The waste cup of a skimmer needs a bottom that joins its walls, its central foam pipe and its drain. Heights are from the underside. A threaded collar, 184 mm across, is cemented below; its 149 mm spigot rises 4 mm into the floor, and the foam pipe's 149 mm foot stands on that spigot. The outer wall is a tube turned to 249 mm at its foot, up to 3.5 mm thick. On a 113 mm radius at 237 degrees a 10 mm drain tube must swivel without leaking. It has a head 11.5 mm across and 1.5 mm thick, a 9.5 x 1.5 mm O-ring, and a 16 mm elbow below. The waste in the full cup weighs 35 N. Users unscrew it by its rim, and a neighbour stands 145 mm from the axis. Sea water and waste; 300 a year.

Load hardly matters here: 35 N of waste, taken all at the outer wall, bends the floor with about 0.1 MPa at the collar. The joints set the thickness. A 10 mm PVC sheet gives the collar 4 mm and the foam pipe 6 mm of the same 149.2 mm hole.

The outer wall stands in a groove 3 mm deep and 3.8 mm wide, which takes the thickest tube with room for cement. The drain's hole is 10.2 mm. A recess above sinks the tube's head, so that the last waste runs out, and a 12.4 mm recess below squeezes the O-ring by 20%; the elbow closes it.

At 270 mm across, the floor stands 10 mm proud of the wall as a grip and still clears the neighbour by 10 mm. Its edges are rounded by 1.5 mm. Routing does it all from two sides.

CAD program (CadQuery, mm):

```python
"""Cup floor."""

from math import cos, radians, sin
import cadquery as cq

PLATE_D, PLATE_T, EDGE_R, GROOVE = 270, 10, 1.5, 3
GLUE = 0.1
TUBE_GAP = 0.2
CAST_OFF, CAST_WALL_OFF = 1, 0.5  # cast tube strays so far in diameter and wall: its seated end is turned to the least diameter
BODY_D = 250
CUP_WALL = 3
RISER_D = 150
CUP_GROOVE = (BODY_D - CAST_OFF + 2 * GLUE, CUP_WALL + CAST_WALL_OFF + GLUE + TUBE_GAP)
RISER_FOOT_D = RISER_D - CAST_OFF
DRAIN_D = 10
DRAIN_CIRCLE = 113
DRAIN_ANGLE = 237
DRAIN_PLAY, DRAIN_HEAD_D, DRAIN_HEAD = 0.2, 11.5, 1.5  # head and elbow keep the swivel in the floor
FINE_GROOVE_W = 2
FINE_DEPTH = 1.2


def polar(r, angle):
    return r * cos(radians(angle)), r * sin(radians(angle))


def tube(d, wall, length):
    return cq.Workplane("XY").circle(d / 2).circle(d / 2 - wall).extrude(length)


drain = polar(DRAIN_CIRCLE, DRAIN_ANGLE)

# the swivel's O-ring
o_ring = cq.Workplane("XY").pushPoints([drain]).circle(DRAIN_D / 2 + FINE_DEPTH).extrude(FINE_GROOVE_W)

result = (
    cq.Workplane("XY")
    .circle(PLATE_D / 2)
    .extrude(PLATE_T)
    .edges("%CIRCLE")
    .fillet(EDGE_R)
    .faces(">Z")
    .workplane(origin=(0, 0, PLATE_T))
    .hole(RISER_FOOT_D + 2 * GLUE)
    .faces(">Z")
    .workplane(origin=(0, 0, PLATE_T))
    .pushPoints([drain])
    .cboreHole(DRAIN_D + DRAIN_PLAY, DRAIN_HEAD_D + DRAIN_PLAY, DRAIN_HEAD)
    .cut(o_ring)
    .cut(tube(*CUP_GROOVE, GROOVE).translate((0, 0, PLATE_T - GROOVE)))
)
```
